- Moving blade of the hinge on a fold-down pipette rack; it turns 90° and stops at both ends.
- Datum, rack lowered: the pin axis at mid-blade. x points into the column, z up.
- The pin is 5 mm across, 20 mm under its head. The blade shares that length with a 7.29 mm sleeve and disc springs 3.21 mm high, which press it against a fork with 640 N. 
- The fork's slot is 10.1 mm wide. It offers a wall at x = 17, below z = -15, as the lowered stop, and a ledge at z = -5, x = 8 to 12, as the upright one.
- The rack's flat core lies with its underside at z = -24 and has M4 clearance holes at x = -16 and -32, 0.5 mm off mid-blade, away from the pin's head.
- The blade swings inside a 35 mm bore along x, centred at z = -21.
- Load: about 1.35 N m. The lowered rack must not rock sideways.
- 150 a year.

Pivot, both stops and the rack's seat all lie in one plane, so a flat profile cut by laser does everything. Thickness governs the springs' squeeze, so both faces are ground to 9.5 mm. Bare stainless suits them, as a coating would wear off where they rub.

A shelf 34 mm long carries the core, with two M4 threads through its 10 mm depth. Even if it took the whole moment at a screw hole, the stress would be 1,350 / (5.5 x 10² / 6) = 15 MPa.

The heel reaches x = 17 and meets the fork's wall when the rack is down. Its lower corner is rounded by 2 mm and swings on a 37.3 mm radius; the bore's floor is 37.8 mm below the pin at the blade's edges. Above the pin, a horn 11 mm long lands on the ledge when the rack is upright.

The slot leaves 0.6 mm of side play. An M5 thread through the heel takes a set screw that closes it.

The model, in CadQuery:

```python
"""Rack knuckle. Its heel stops the lowered rack, its horn the upright one."""

import cadquery as cq

RACK_DROP = 21
CORE_T = 6
CORE_SCREWS = [(-16, -0.5), (-32, -0.5)]
KNUCKLE_R = 5
LEAF_T = 9.5
HEEL = 17
HEEL_Z = -34
HEEL_SCREW = (10.5, -27.5)  # takes up the lowered rack's side play


def outline(corners):
    """A leaf from (x, z, radius) corners."""
    body = cq.Workplane("XZ").polyline([c[:2] for c in corners]).close().extrude(LEAF_T / 2, both=True)
    for x, z, radius in corners:
        body = body.edges(cq.selectors.NearestToPointSelector((x, 0, z))).fillet(radius)
    return body


shelf = -RACK_DROP - CORE_T / 2
leaf = outline([(-39, HEEL_Z, 1), (HEEL, HEEL_Z, 2), (HEEL, -21, 1), (KNUCKLE_R, -21, 2), (KNUCKLE_R, 11, 0.5), (-1, 11, 2), (-KNUCKLE_R, 2, 5), (-KNUCKLE_R, shelf, 1), (-39, shelf, 1)])
leaf = (
    leaf.copyWorkplane(cq.Workplane("XZ", origin=(0, -LEAF_T / 2, 0)))
    .pushPoints([(0, 0)])
    .hole(5.05)
    .pushPoints([HEEL_SCREW])
    .hole(5)
)
leaf = (
    leaf.copyWorkplane(cq.Workplane("XY", origin=(0, 0, shelf)))
    .pushPoints(CORE_SCREWS)
    .hole(4)
)

result = leaf
```
